Job: the ring that carries the rubber tyre on a pool cleaner's wheel and frames the wheel's cap. It is seen from outside.

Take z along the axle from the tyre's inner face, outward positive.
- Tyre: moulded bore 156.2 at z 4.5, narrowing evenly to 155.4 at z 38, to be stretched about 0.5 %. It has a groove for a bead 0.8 high at z 2.5 to 4.5, and a lip from z 38 to 41 with a 151.2 bore.
- Wheel disc: 150.7 across, its outer face at z 34. It comes in from the inner side and is welded to this part.
- Cap: 144.8 across, its edge at z 43.5, its skirt reaching in to z 36.4.

Load: up to 125 N per wheel when the machine is hauled over the pool's edge full of water, and knocks against walls. Always wet, with chlorine or salt. We need 80,000 a year.

The disc is to be welded on, so both should be the same plastic. PP welds well, shrugs off pool chemicals and takes knocks. The rim is a plain turned shape, moulded without slides.

The tyre's seat is 157 across beside the bead and narrows with the tyre's bore, to 156.2 at z 37, which stretches the bore by 0.5 % all along. A 0.8 bead at the inner edge fits the tyre's groove, and at z 38 the rim steps down to 152 for its lip.

Inside, a 2.4 mm flange from z 34 to 36.4 reaches in to radius 68.4. The disc lies against its inner face in a 151 mm recess, which centres it for welding. The cap's skirt stands on the other face.

Beyond the tyre the ring runs on to z 43.5, level with the cap's edge, with 0.6 to 0.9 mm round the cap. The seat's wall is 2.3 to 3.1 mm, close to the flange. Where seat, flange and ring meet, though, the piece is about 4.2 mm thick. That spot cools last and sets the packing time; it may sink a little, on faces that the tyre's lip, the disc and the cap hide.

The model, in build123d:

```python
"""Rim. The tyre's seat, with the ring that shows round the cap; the disc is welded to its flange."""

from build123d import *

THIN = 2.4
TYRE_W = 41
RIM_R = 78.5
RING_R = 76
RING_TOP = 43.5
BEAD_H = 0.8
BEAD_AT = 2.5
CAP_R = 72.4
WEB_Z = (31.5, 34)
DISC_R = 75.5
ADD = Mode.ADD


def outline(corners, grow=0):
    """A polygon as a sketch; a third number rounds that corner."""
    with BuildSketch() as s:
        Polygon(*[c[:2] for c in corners], align=None)
        for c in corners:
            if len(c) > 2:
                fillet(s.vertices().sort_by_distance((*c[:2], 0))[0], c[2])
        if grow:
            offset(amount=grow, kind=Kind.INTERSECTION)
    return s.sketch


def turned(profile, plane=Plane.XY, mode=ADD):
    """Revolves corners (radius, height) about the plane's z."""
    revolve(Plane(plane.origin, plane.x_dir, -plane.y_dir) * outline(profile), Axis(plane.origin, plane.z_dir), mode=mode)


def bead(r):
    return [(r, BEAD_AT), (r + BEAD_H, BEAD_AT), (r + BEAD_H, BEAD_AT + 1), (r, BEAD_AT + 2)]


w1, step, ledge = WEB_Z[1], TYRE_W - 3, CAP_R - 4
with BuildPart() as p:
    turned([(DISC_R + 0.7, BEAD_AT), *bead(RIM_R)[1:], (RIM_R - 0.4, step - 1), (RIM_R - 1, step), (RING_R, step), (RING_R - 0.1, RING_TOP, 0.8),
            (CAP_R + 0.8, RING_TOP), (CAP_R + 0.6, w1 + THIN),
            (ledge, w1 + THIN), (ledge, w1), (DISC_R, w1), (DISC_R, w1 - 2.9), (DISC_R + 0.3, w1 - 4)])

result = p.part
```
